Design the cover for a two-plug LC fibre connector body. It must also let one thumb release both plugs.

From x = 0 at the body's front, X forward, z = 0 on the fibre axis, where cover and tray meet:
- The tray's side walls are 0.75 thick and rise to z = 3.15. Their outer faces run from y = ±6.0 at x = -4 to ±4.3 at x = -15. Each has two inward lips, centred 3.2 either side of the wall's middle, 2.6 long, reaching 0.5, undersides at z = 2.45.
- Plug necks: 3.6 diameter, 1.4 long, at y = ±3.125, then flanges 4.2 high.
- Post: flange 4.2 square, x = -15.85 to -16.65, then a 3.8 stem to x = -18.
- Latch tails: 2.3 wide at y = ±3.125, tops at z = 6.85, x = 0.5 to 1.3. Both must drop 2 mm.

Thumb force 15 N at most; a harder press must do no harm. Cable pull 44 N. Stay below z = 8.5. Flame-retardant; 200,000 yearly; removable with a blade.

Both tails must go down together, so one lever spans them. It is 8.8 mm wide at the tip, with its underside at z = 6.9, just above the tails. It grows out of the roof at the rear and is moulded with it in PA6 V0, so the plastic is its own spring. The leaf thins to 0.6 mm where it should bend; the ribbed thumb pad is 1.1 mm thick. A rib under the pad's rear lands on the roof and takes a hard thumb.

The tray's lips need pockets in the roof, which leave only 0.25 mm of it at the edge. Ribs under both edges stiffen those places, and their sloped outer faces lead the lips over. A gap at each front corner takes a blade.

The inside has half cradles for the necks and the post, whose flanges bear on the end walls. The mould opens vertically, with a slide from each side to form the gap and the stop under the lever.

The part in CadQuery (millimetres):

```python
"""LC upper shell."""

import math
import cadquery as cq

snug, running = 0.05, 0.1  # play a side: trapped pieces, sliding pieces; also small steps and chamfers
draft = 1.0
edge_r, lead = 0.5, 0.3  # rounded edges; chamfers and lead-ins
lc_pitch = 6.25
neck_d = 3.6
neck_l = 1.4
flange = 4.2
post_flange_l = 0.8
post_d = 3.8
end_wall = neck_l - 2 * snug
post_inset = end_wall + snug
rib_t, rib_bore = 0.8, 3.2
room_h = flange + 2 * snug
shell_l, shell_w, shell_h, shell_wall = 18.0, 12.0, 6.3, 0.75
shell_front_l, shell_rear_l, shell_waist_w, shell_neck_w, shell_rear_w, shell_rear_r = 4.0, 3.0, 8.6, 7.8, 8.6, 1.6
lip_l = 2.6
lip_pitch = 6.4
lip_reach = 0.5
lip_t = 0.7
skirt_t, skirt_z = 0.6, 0.6  # ribs under the upper shell's edges stiffen it and lead the lips over
pry_l, pry_h = 1.0, 0.4  # a gap at each front corner, open into the cradle
lever_root, lever_knee, lever_tip, lever_top = -15.0, -3.5, 1.2, 7.5
lever_depths = [(-12.0, 0.85), (-8.8, 0.65), (-7.6, 1.2), (lever_knee, 1.2), (-1.0, 0.6), (lever_tip, 0.6)]  # (x, depth): leaf, thumb pad, tip
lever_root_w, lever_mid_w, lever_w = 5.8, 6.6, 8.8
lever_pivot, lever_press = -10.6, 13  # the bending lever turns as if about this place
lever_stop, lever_stop_w = -7.2, 3.2  # a rib under the rear of the thumb pad takes a hard thumb
notch_r, notch_depth = 2.0, 1.1
lever_ribs, lever_rib_pitch, lever_rib_r, lever_rib_h = 7, 0.8, 0.35, 0.18
shell_waist = shell_rear_l - shell_l
lever_slope = (lever_top - shell_h / 2) / (lever_knee - lever_root)


def both_sides(*corners):
    """An outline that is symmetric about X, from the (x, width) of its corners."""
    return [(x, w / 2) for x, w in corners] + [(x, -w / 2) for x, w in reversed(corners)]


def across(x):
    return cq.Workplane("YZ", origin=(x, 0, 0))


def lever_z(x):
    """Height of the lever's top."""
    return min(shell_h / 2 + (x - lever_root) * lever_slope, lever_top)


def lever_underside():
    """(x, z) from the heel of the gap under the lever to its tip."""
    return [(x, lever_z(x) - depth) for x, depth in lever_depths]


def lever_hinge():
    return lever_pivot, lever_z(lever_pivot) - lever_depths[0][1] / 2


def side_wall_frame():
    """Middle of the inner face of the +Y side wall: X along it, Y outward."""
    run, rise = -shell_front_l - shell_waist, (shell_w - shell_waist_w) / 2
    return cq.Plane(
        origin=(-shell_front_l - run / 2, shell_w / 2 - rise / 2 - shell_wall, 0),
        xDir=(run, rise, 0),
        normal=(0, 0, 1),
    )


def side_wall_plan(more=0):
    """Corners of the +Y side wall; with more, of the room that it needs."""
    front, rear = -shell_front_l + more, shell_waist - more
    return [(front, shell_w / 2 + more), (rear, shell_waist_w / 2 + more),
            (rear, shell_waist_w / 2 - shell_wall - 2 * more), (front, shell_w / 2 - shell_wall - more)]


def post_seat(rear):
    """What a half takes out for a crimp post: the flange's slot, the cradle and the way for the fibres."""
    seat = across(rear + post_inset - snug).rect(room_h, room_h).extrude(post_flange_l + 2 * snug)
    for d, length in (post_d + 2 * snug, -post_inset), (rib_bore, post_flange_l + snug + rib_t + running):
        seat = seat.union(across(rear + post_inset).circle(d / 2).extrude(length))
    return seat


def cradles(pitch, d):
    """Seats in a front wall for the necks of two plugs."""
    return across(0).pushPoints([(-pitch / 2, 0), (pitch / 2, 0)]).circle(d / 2 + snug).extrude(-neck_l)


def shell_room():
    return (
        cq.Workplane("XY")
        .polyline(both_sides((-end_wall, shell_w - 2 * shell_wall), (-shell_front_l, shell_w - 2 * shell_wall),
                             (shell_waist, shell_waist_w - 2 * shell_wall)))
        .close()
        .extrude(room_h / 2, taper=draft)
        .union(cradles(lc_pitch, neck_d))
        .union(post_seat(-shell_l))
    )


def rear_outline(width):
    """Section of the rear block, with rounded upper corners."""
    return (
        cq.Sketch()
        .push([(0, shell_h / 4)])
        .rect(width, shell_h / 2)
        .reset()
        .vertices(">Y")
        .fillet(shell_rear_r)
    )


def shell_half():
    """What both shells share: a shallow tray above the fibre axis, with seats for the necks of two plugs and the post."""
    half = (
        cq.Workplane("XY")
        .polyline(both_sides((0, shell_w), (-shell_front_l, shell_w), (shell_waist, shell_waist_w)))
        .close()
        .extrude(shell_h / 2, taper=draft)
        .faces(">Z")
        .edges("not <X")
        .fillet(edge_r)
    )
    # the rear block flares toward the rear
    block = (
        across(-shell_l)
        .placeSketch(
            rear_outline(shell_rear_w),
            rear_outline(shell_neck_w).moved(cq.Location(cq.Vector(0, 0, shell_rear_l + running))),
        )
        .loft(ruled=True)
    )
    return half.union(block).cut(shell_room())


top = shell_h / 2
lever = (
    cq.Workplane("XZ", origin=(0, lever_w / 2, 0))
    .polyline([(lever_root, top), (lever_depths[0][0], top), *lever_underside(), (lever_tip, lever_top), (lever_knee, lever_top)])
    .close()
    .extrude(lever_w)
)
lever = lever.edges("|Y").edges(cq.selectors.NearestToPointSelector((lever_tip, 0, lever_top))).fillet(edge_r)
heel_x, heel_z = lever_underside()[0]
lever = lever.edges("|Y").edges(cq.selectors.NearestToPointSelector((heel_x, 0, heel_z))).fillet(lead)
ribs = (
    cq.Workplane(cq.Plane(origin=(lever_knee, lever_w / 2, lever_top), xDir=(1, 0, lever_slope), normal=(0, -1, 0)))
    .pushPoints([(-(k + 0.5) * lever_rib_pitch, lever_rib_h - lever_rib_r) for k in range(lever_ribs)])
    .circle(lever_rib_r)
    .extrude(lever_w)
)
lever_mid = (lever_root + lever_knee) / 2
plan = (
    cq.Workplane("XY")
    .moveTo(lever_knee, lever_w / 2)
    .lineTo(lever_tip, lever_w / 2)
    .lineTo(lever_tip, -lever_w / 2)
    .lineTo(lever_knee, -lever_w / 2)
    .threePointArc((lever_mid, -lever_mid_w / 2), (lever_root, -lever_root_w / 2))
    .lineTo(lever_root, lever_root_w / 2)
    .threePointArc((lever_mid, lever_mid_w / 2), (lever_knee, lever_w / 2))
    .close()
    .extrude(2 * lever_top)
)
notch = cq.Workplane("XY").center(lever_tip + notch_r - notch_depth, 0).circle(notch_r).extrude(2 * lever_top)
lever = lever.union(ribs).intersect(plan.cut(notch))


def stop_foot(x):
    """Height of the stop's foot, which lies flat on the roof when the lever is pressed."""
    hinge_x, hinge_z = lever_hinge()
    press = math.radians(lever_press)
    return hinge_z + (x - hinge_x) * math.tan(press) - (hinge_z - top) / math.cos(press)


stop_rear, stop_front = lever_stop - rib_t / 2, lever_stop + rib_t / 2
stop_top = lever_z(lever_stop) - edge_r
stop = (
    cq.Workplane("XZ", origin=(0, lever_stop_w / 2, 0))
    .polyline([(stop_rear, stop_foot(stop_rear)), (stop_front, stop_foot(stop_front)), (stop_front, stop_top), (stop_rear, stop_top)])
    .close()
    .extrude(lever_stop_w)
)
lever = lever.union(stop)

edge, inside = -2 * snug, -2 * snug - lip_reach - skirt_t
frame = side_wall_frame()
skirt_l = lip_pitch + lip_l + 2 * edge_r
skirts = (
    cq.Workplane(cq.Plane(origin=frame.origin, xDir=frame.yDir, normal=frame.xDir))
    .workplane(offset=-skirt_l / 2)
    .polyline([(edge, room_h / 2 + running), (inside - snug, room_h / 2 + running), (inside, skirt_z), (edge - lip_reach, skirt_z), (edge, room_h / 2)])
    .close()
    .extrude(skirt_l)
    .mirror("XZ", union=True)
)

# for a side wall of the lower shell and its lips; a blade between the lips spreads the wall, and one at the front lifts the cover
lip_room = (
    cq.Workplane(frame)
    .workplane(offset=top)
    .box(lip_pitch + lip_l + 4 * running, 2 * (lip_reach + running), 2 * (lip_t + snug))
)
pry_room = cq.Workplane("XY", origin=(0, shell_w / 2, 0)).box(2 * pry_l, shell_w - lc_pitch, 2 * pry_h)
room = (
    cq.Workplane("XY")
    .polyline(side_wall_plan(snug))
    .close()
    .extrude(top)
    .union(lip_room)
    .union(pry_room)
    .mirror("XZ", union=True)
)

result = shell_half().union(skirts).cut(room).union(lever)
```
